Half of a pool robot's scrubbing brush takes its drive from the ring gear inside a track wheel, and this piece links the two through the robot's side wall. Taking the floor of the brush hub's hexagonal socket as zero and measuring outward, the socket (13.1 mm across flats at its mouth and 12.9 mm at its floor, with a pilot hole for a 3.9 mm screw in its floor) ends at 11.3 mm, a plain bush, whose bore widens outward from 16.04 to 16.3 mm, runs from 12.5 to 25.5 mm, and the wheel's 64 inner teeth (module 2, 20 degrees, axle 48 mm away) run from 24 to 39 mm, where the wheel's web begins. It turns at about 100 rpm, ungreased in pool water, must pass 1.2 N m if the brush jams, and is needed 40,000 times a year.

A 48 mm centre distance inside 64 teeth of module 2 leaves a gear of 16. Gear, journal and hexagon are one acetal moulding, because it runs wet against both bush and wheel without grease.

The teeth are 10 mm wide and start at 26 mm, 0.5 mm clear of the bush. A jam puts 75 N on them (1.2 N m at 16 mm), or about 13 MPa at the root of a single tooth.

The journal is 16 mm across at the teeth and tapers as the bush does, with about 0.15 mm of play a side. Beyond it a 13 mm hexagon, tapered like the socket, fills it and carries the torque, so the screw only holds the gear in.

An 8.2 mm bore takes the screw's head down to a 3 mm web at the inner end. It also cores out the shank, and a ring-shaped recess does the same behind the teeth, so that thick plastic doesn't sink and distort them.

The model, in build123d:

```python
"""Brush gear. z points outward from the inner end of the teeth, 26 mm outside the floor of the hub's socket; GEAR_X, JOURNAL_END and HEX_END count from the robot's middle."""

import math
from build123d import *

Z = Vector(0, 0, 1)
WALL = 3
SLIGHT = 0.6
CLEAR = 4.3
MODULE = 2
PINION_TEETH = 16
BACKLASH = 0.3
GEAR_X, GEAR_W = 153, 10
HEX = 13
HEX_END = 127
JOURNAL_D = 16
JOURNAL_END = 138.5


def tan(degrees):
    return math.tan(math.radians(degrees))


def polar(r, degrees):
    return r * math.cos(math.radians(degrees)), r * math.sin(math.radians(degrees))


def outline(corners, grow=0):
    """A closed wire through corners (u, v) or (u, v, radius), offset outward by grow."""
    spots = [Vector(*c[:2]) for c in corners]
    hand = math.copysign(1, sum(a.cross(b).Z for a, b in zip(spots, spots[1:] + spots[:1])))
    bends = []
    for k, corner in enumerate(corners):
        a, b = (spots[k] - spots[k - 1]).normalized(), (spots[(k + 1) % len(spots)] - spots[k]).normalized()
        spot = spots[k] + (a + b).cross(Z) * (hand * grow / (1 + a.dot(b)))
        if len(corner) < 3 or not corner[2]:
            bends.append([spot])
            continue
        turn = math.atan2(a.cross(b).Z, a.dot(b))
        r = max(corner[2] + grow * hand * math.copysign(1, turn), 0.2)
        run = r * math.tan(abs(turn) / 2)
        bends.append([spot - a * run, spot + (b - a).normalized() * (r / math.cos(turn / 2) - r), spot + b * run])
    edges = []
    for bend, after in zip(bends, bends[1:] + bends[:1]):
        edges += [Edge.make_three_point_arc(*bend)] if len(bend) == 3 else []
        edges += [Edge.make_line(bend[-1], after[0])] if (bend[-1] - after[0]).length > 1e-6 else []
    return Wire(edges)


def ruled(first, last):
    """The solid between two outlines with the same corners; its flat sides are true planes."""
    faces = Solid.make_loft([first, last], ruled=True).faces()
    return Solid(Shell([Face(Wire.make_polygon([e @ 0 for e in f.outer_wire().order_edges()])) if f.geom_type == GeomType.BSPLINE and f.is_planar else f for f in faces]))


def prism(corners, start, end, draft=0, plane=Plane.XY, grow=0):
    """The outline drawn from start to end along the plane's normal, narrowing by draft."""
    first = plane.offset(start) * outline(corners, grow)
    if not draft:
        return Solid.extrude(Face(first), plane.z_dir * (end - start))
    return ruled(first, plane.offset(end) * outline(corners, grow - abs(end - start) * tan(draft)))


def peg(d, at, way, length, draft=0):
    """A round pin, boss or hole from at along way, narrowing by draft."""
    plane = Plane(at, z_dir=way)
    return Solid.make_cone(d / 2, d / 2 - length * tan(draft), length, plane) if draft else Solid.make_cylinder(d / 2, length, plane)


def section(corners):
    """Half a round piece's section, corners (r, z), to revolve about z."""
    return Face(Plane.XZ * outline(corners))


def involute(teeth, root, tip, thick, z, grow=0):
    """The outline of a 20 degree spur gear at height z, a tooth on +x."""
    pitch = MODULE * teeth / 2
    base, roll = pitch * math.cos(math.radians(20)), lambda a: math.tan(a) - a
    low, root, tip = max(base, root) + 0.3, root + grow, tip + grow
    half = lambda r: math.degrees((thick / 2 + grow * 1.1) / pitch + roll(math.radians(20)) - roll(math.acos(min(base / r, 1))))
    spot = lambda r, angle: Vector(*polar(r, angle), z)
    flanks = [[spot(root, 360 * k / teeth + s * half(root)), *[spot(r, 360 * k / teeth + s * half(r)) for r in ((low + tip) / 2, tip)]] for k in range(teeth) for s in (-1, 1)]
    flanks = [f[::-1] if k % 2 else f for k, f in enumerate(flanks)]
    return Wire([e for f, after in zip(flanks, flanks[1:] + flanks[:1]) for e in (Edge.make_three_point_arc(*f), Edge.make_line(f[-1], after[0]))])


def pinion_teeth():
    pitch = MODULE * PINION_TEETH / 2
    wires = [involute(PINION_TEETH, pitch - 1.25 * MODULE, pitch + MODULE, (math.pi * MODULE - BACKLASH) / 2, z, -z * tan(SLIGHT)) for z in (0, GEAR_W)]
    return Solid.make_loft(wires, ruled=True) - Solid.revolve(section([(7.2, 3), (10.8, 3), (11, GEAR_W), (7, GEAR_W)]), 360, Axis.Z)


def hexagon(flats):
    return [polar(flats / math.sqrt(3), 60 * k) for k in range(6)]


with BuildPart() as gear:
    add(pinion_teeth())
    add(peg(JOURNAL_D, (0, 0, 0), -Z, GEAR_X - JOURNAL_END, SLIGHT))
    add(prism(hexagon(HEX), JOURNAL_END - GEAR_X, HEX_END - GEAR_X, SLIGHT))
    add([peg(8.2, (0, 0, HEX_END - GEAR_X + WALL), Z, 40, -SLIGHT), peg(CLEAR, (0, 0, -40), Z, 30)], mode=Mode.SUBTRACT)

result = gear.part
```
